This part is the main member of a mower's front wheel frame, which swings to set the cutting height.

Datum: floor under the track axis, x forward, z up, y from the middle; figures are for the highest cut. The frame pivots at (529, 425), outside a head 710 wide. Two upright swivel posts, 42 in diameter, stand at x 880, y ±385, from z 237 to 333. A pair of height arms grips the cross member at (515, 524), around y 228. Plates brace each side arm from the pivot to 226 along it from the corner. The head's roof is at z 483, and its side plates, at y 350 to 355 on each side, rise to z 487; the frame swings up 28° and must not touch either.

If one wheel hits a stump, 3.1 kN pushes back at its axle, (815, 102.5). Outdoor use; 400 a year.

Cross member and both arms are one 35 x 4 tube in S355, bent twice. A mitred frame would put welds at the corners, where bending and twist meet. The bends have a radius of 70, twice the diameter, which a plain bender makes without flattening the tube.

The arms slope down 33.5° to the middle of the posts. Their ends are notched to the posts' 42 diameter, square to the floor at this setting, so the weld runs all round.

The stump decides the wall. Where the bracing ends, the push acts about 297 below the tube: 3.1 kN × 297 / 2,719 mm³ = 338 MPa, against 355. The cross member carries the same blow to the height arms as twist and bending, and by estimate it reaches yield. A proof load must show that it takes no set.

With the frame swung fully up, the cross member still clears the roof by about 5. Its bends come lower, to z 487.1. Over side plates that rise to 487 all along, that leaves only 0.1, and paint or weld distortion uses that up. The side plates' designer is therefore asked to cut their top edges down by 3, to z 484, from x 460 to 505, and to let no weld stand above the cut. The bends then pass 3.1 above them.

The part in build123d (millimetres):

```python
"""Caster tube, drawn flat: the origin is the middle of the cross member, at (515, 524) in the side view, and x runs down along the arms."""

from math import acos, cos, radians, sin, tan
from build123d import *

RIGHT, LEFT = SIDES = (-1, 1)
ORIGIN = (0, 0)
CASTER_X = 880
CASTER_Y = 385
CASTER_TUBE_D, CASTER_TUBE_WALL, CASTER_TUBE_R, CASTER_CORNER, CASTER_SLOPE = 35, 4, 70, (515, 524), -33.5
CASTER_ARM_L = (CASTER_X - CASTER_CORNER[0]) / cos(radians(CASTER_SLOPE))
CASTER_POST_D = 42


class Holes(BaseSketchObject):
    """Round holes of one diameter."""

    def __init__(self, d, centres, mode=Mode.SUBTRACT):
        super().__init__(Compound([Face(Wire.make_circle(d / 2)).moved(Location((*c[:2], 0))) for c in centres]), mode=mode)


class Rod(BasePartObject):
    """A cylinder between two points."""

    def __init__(self, d, a, b, mode=Mode.ADD):
        way = Vector(b) - Vector(a)
        super().__init__(Solid.make_cylinder(d / 2, way.length, Plane(a, z_dir=way)), mode=mode)


def bent_path(points, r):
    """The centre line of a tube that is bent at each inner point."""
    return Wire(rounded_3d([Vector(p) for p in points], r))


def rounded_3d(points, r):
    edges, last = [], points[0]
    for before, here, after in zip(points, points[1:], points[2:]):
        back, on = (before - here).normalized(), (after - here).normalized()
        half = acos(back.dot(on)) / 2
        start, end = here + back * r / tan(half), here + on * r / tan(half)
        edges += [Edge.make_line(last, start), Edge.make_three_point_arc(start, here + (back + on).normalized() * r * (1 / sin(half) - 1), end)]
        last = end
    return [*edges, Edge.make_line(last, points[-1])]


def start_of(points):
    return Plane(points[0], z_dir=Vector(points[1]) - Vector(points[0]))


CASTER_TUBE_PATH = [(CASTER_ARM_L - 6, -CASTER_Y, 0), (0, -CASTER_Y, 0), (0, CASTER_Y, 0), (CASTER_ARM_L - 6, CASTER_Y, 0)]
POST_AXIS = Vector(sin(radians(CASTER_SLOPE)), 0, cos(radians(CASTER_SLOPE)))  # upright, as the tube lies

with BuildPart() as p:
    with BuildSketch(start_of(CASTER_TUBE_PATH)):
        Circle(CASTER_TUBE_D / 2)
        Holes(CASTER_TUBE_D - 2 * CASTER_TUBE_WALL, [ORIGIN])
    sweep(path=bent_path(CASTER_TUBE_PATH, CASTER_TUBE_R))
    for s in SIDES:  # notched for the posts
        centre = Vector(CASTER_ARM_L, s * CASTER_Y, 0)
        Rod(CASTER_POST_D, centre - POST_AXIS * 50, centre + POST_AXIS * 50, Mode.SUBTRACT)

result = p.part
```
